- An ion pump is emptied and baked through this tube, which is then closed for good without a valve. Design it as it stands after closing.
- It sits in the steel blank over the pump's inlet. The socket is 8.1 mm across and 4 mm deep, with a 6 mm hole below it. The socket's mouth is 5 mm above the blank's top face.
- The joint in the socket must be leak-tight and must not be strained when the tube is closed.
- A soft cap then covers the tube. It has a 12 mm bore and is 28.5 mm deep inside, measured from the blank's top face.
- Inside is ultra-high vacuum, outside 1 bar. The bake reaches 300 °C.
- The closed end must stay tight through shipping and storage.
- 300 a year.

Closing without a valve means squeezing the tube until its walls weld together cold. Clean, soft copper does that, and the oxygen-free grade suits ultra-high vacuum and brazing. The part is sawn from stock tube, 8 mm outside with a 1 mm wall. Its 6 mm bore matches the hole in the blank. It starts longer, for the pumping line, and the jaws sever the rest.

The finished tube is 24 mm long. The first 11 mm stay round: 4 mm in the brazed socket and 7 mm free above it, which keeps the squeezing away from the braze. Over the next 10 mm the tube flattens until its two walls meet, 2 mm thick together. The last 3 mm thin down to a feather edge.

Flattened, it is π × 7 / 2 + 1 = 12.0 mm wide, which just fits the cap's bore. Its tip stands 25 mm above the blank's face, 3.5 mm short of the cap's end, so the sharp edge does not press on the cap.

CAD program (CadQuery, mm):

```python
"""Pinch tube. Squeezed flat after the bake, until its walls cold weld and part in a feather edge.

z = 0 is the tube's lower end, on the socket's floor, 1 mm above the blank's top face; z points out of the blank.
"""

from math import pi
import cadquery as cq

TUBE_D = 8
TUBE_T = 1
TUBE_L = 24
PINCH_L = 3
PINCH_TAPER = 10

width = pi * (TUBE_D - TUBE_T) / 2 + TUBE_T
round_end = TUBE_L - PINCH_L - PINCH_TAPER

tube = (
    cq.Workplane("XY")
    .circle(TUBE_D / 2)
    .circle(TUBE_D / 2 - TUBE_T)
    .extrude(round_end)
)
pinch = (
    cq.Workplane("XY", origin=(0, 0, round_end))
    .circle(TUBE_D / 2)
    .workplane(offset=PINCH_TAPER)
    .ellipse(width / 2, TUBE_T)
    .workplane(offset=PINCH_L)
    .ellipse(width / 2, TUBE_T / 10)
    .loft(ruled=True)
)
bore = (
    cq.Workplane("XY", origin=(0, 0, round_end))
    .circle(TUBE_D / 2 - TUBE_T)
    .workplane(offset=PINCH_TAPER)
    .ellipse(width / 2 - TUBE_T, 0.05)
    .loft()
)

result = tube.union(pinch).cut(bore)
```
